- Two 2 mm laminate plates form a drone's body. This part holds them apart between the arm roots and steadies them against buckling.
- Gap between the plates: 46 mm.
- At each end an M3 x 8 button-head screw comes through a 3.4 mm hole in the plate.
- Apart from wiring, nothing comes nearer than 15 mm to the part's axis.
- Wiring lies against it, so it must have no sharp edges.
- Vibration from rotors at up to 4,500 rpm.
- The roof plate is taken off for service, so its end is unscrewed many times.
- 960 a year.

The length is the function: 46 mm between two square faces. A lathe makes both faces and both threads on bar stock, and 6061-T6 is light and holds a thread that is used repeatedly.

I choose 6 mm diameter. It leaves 1.5 mm of wall round an M3 thread and a flat ring for the plate to sit on.

An M3 x 8 screw through a 2 mm plate enters 6 mm, which is two diameters. The threads are 8 mm deep, so the screw clamps the plate before it reaches the thread's end. The core holes run three pitches further, to 9.5 mm, for the tap.

Both rims have 0.3 mm chamfers, which protect the wiring and let the faces sit flat.

CAD program (build123d, mm):

```python
"""Spacer."""

from build123d import *

Z = Vector(0, 0, 1)
PITCH = {2.5: 0.45, 3: 0.5, 4: 0.7, 5: 0.8}  # ISO 261, coarse
BODY_H = 46
SPACER_D = 6


def boss(at, along, d, length, mode=Mode.ADD):
    with Locations(Plane(at, z_dir=along)):
        Cylinder(d / 2, length, align=(Align.CENTER, Align.CENTER, Align.MIN), mode=mode)


def hole(at, along, d, depth):
    boss(at, along, d, depth, Mode.SUBTRACT)


def tapped(at, along, size, depth):
    """A blind thread, with its core hole three pitches deeper."""
    hole(at, along, size, depth)
    hole(at, along, size - PITCH[size], depth + 3 * PITCH[size])


with BuildPart() as part:
    boss((0, 0, 0), Z, SPACER_D, BODY_H)
    chamfer(part.edges().filter_by(GeomType.CIRCLE), 0.3)
    tapped((0, 0, 0), Z, 3, 8)
    tapped((0, 0, BODY_H), -Z, 3, 8)

result = part.part
```
